This upright pin lets a caster swivel beneath a tipping hopper, where height is short. Heights count from the lower face of the lower bearing.

- Two sealed 6004 bearings (20 × 42 × 12 mm) with a spacer between them form a stack 46 mm high.
- The hopper's underside is 66 mm up. Keep the stem and whatever holds it below 60 mm.
- The wheel fork's top plate is 5 mm thick with a 20.2 mm hole. Its upper face lies 4 mm below the datum.
- The lower bearing's inner ring is 27 mm across; the stem may touch only that ring.
- The wheel pushes up with 1,350 N, including shocks, 75 mm off the swivel axis.
- The bearings must be replaceable.
- Make 400 a year for outdoor use.

The off-centre wheel bends the stem with 1350 N × 75 mm = 101 N m. On 20 mm diameter that is 101,000 / 785 = 129 MPa, which S355 bar carries and which still welds well to the fork. The bearings' centres are 34 mm apart, so each takes about 3 kN.

The stem is turned. A 26 mm collar, 4 mm high, bridges the gap between fork and bearing and touches the inner ring only. Below it a 20 mm spigot, 7 mm long, passes through the fork's plate and leaves 2 mm for a weld underneath.

The upper part is 19.98 mm, so the bearings slide on and off. It ends at 45.5 mm, 0.5 mm short of the stack, so that the washer always presses on the upper inner ring. Each bearing may be 0.12 mm narrower than 12 mm, which lowers the stack to 45.76 mm; on a stem of 46 mm the washer would then seat on the stem and leave the inner rings up to 0.24 mm loose. The 0.26 mm that remains covers ±0.1 mm on the lengths of both stem and spacer. An M8 thread 22 mm deep takes a screw and washer that retain the bearings; with a button head they stay within the 60 mm.

The model, in build123d:

```python
"""Rear stem."""

from functools import cache
from build123d import *

FIT = 0.02
FORK_TOP = 290
SLEEVE_Z = FORK_TOP + 4
REAR_STACK = 46


def outline(points, r=0, plane=Plane.XY):
    with BuildSketch(plane) as shape:
        with BuildLine():
            Polyline(*points, close=True)
        make_face()
        if r:
            fillet(shape.vertices(), r)
    return shape.sketch


def barrel(d, z0, z1, at=((0, 0),), mode=Mode.ADD):
    with Locations(*[(x, y, (z0 + z1) / 2) for x, y in at]):
        Cylinder(d / 2, abs(z1 - z0), mode=mode)


def turned(profile, mode=Mode.ADD):
    """A profile of (radius, z) revolved about Z."""
    revolve(outline(profile, plane=Plane.XZ), Axis.Z, mode=mode)


@cache
def make_stem(stack):
    collar, r = FORK_TOP - SLEEVE_Z, (20 - FIT) / 2
    end = stack - 0.5  # short of the narrowest bearings, so that the washer presses on the inner ring
    with BuildPart() as stem:  # 20 g6 for two 6004, which the end washer holds with their spacer
        turned([(0, collar - 7), (9.5, collar - 7), (10, collar - 6.5), (10, collar), (13, collar), (13, 0), (r, 0), (r, end - 1), (r - 1, end), (0, end)])
        barrel(8, end - 22, end, mode=Mode.SUBTRACT)  # tapped M8
    return stem.part


result = make_stem(REAR_STACK)
```
